A petrol pressure washer of about 186 kg, fuelled, is pushed by two handles at the rear of its cage. This part is the upright and handle on one side; 2,000 are needed a year. Heights are from the ground, distances rearward from the upright's axis.

- The deck's folded edge, 200 to 240 mm high, lies against its front.
- A side rail of 31.75 mm tube meets its front at 860 mm.
- A cross tube of the same size joins the two handles, 289 mm back and 988 mm high.
- A bought rubber grip for 1-1/4 in tube, 138 mm long, is pushed on the handle and ends 460 mm back. A plug for the same tube closes the foot.
- The user may put 300 N up or down on the grip, 391 mm back.
- It stands outdoors in spray and mud.

The grip and plug fix the outside at 31.75 mm, so upright and handle can be one bent tube with no joint at the corner. I take mild steel S235 with a 2.1 mm wall, mandrel bent, welded into the cage and powder coated with it.

300 N at 391 mm gives 117 N·m. On a section modulus of 1,361 mm³ that is 86 MPa, well under the 235 MPa yield.

The bend has a centreline radius of 89 mm, 2.8 diameters. It starts 899 mm up, 23 mm above the top of the side rail, so the rail's notched end lands on straight tube. The handle is straight again from 89 mm back, which leaves the cross tube and the grip on straight tube too. The tube ends at 455 mm, inside the grip's closed end. The foot runs to 175 mm, 25 mm below the deck's edge, which leaves room for the weld and a 15 mm plug.

CAD program (CadQuery, mm):

```python
"""Handle post."""

import cadquery as cq

TUBE, TUBE_WALL = 31.75, 2.1
POST_FOOT_Z, HANDLE_Z, HANDLE_X, POST_R = 175, 988, 455, 89

path = (
    cq.Workplane("XZ")
    .moveTo(0, POST_FOOT_Z)
    .lineTo(0, HANDLE_Z - POST_R)
    .tangentArcPoint((POST_R, HANDLE_Z), relative=False)
    .lineTo(HANDLE_X, HANDLE_Z)
)

result = (
    cq.Workplane("XY", origin=(0, 0, POST_FOOT_Z))
    .circle(TUBE / 2)
    .circle(TUBE / 2 - TUBE_WALL)
    .sweep(path)
)
```
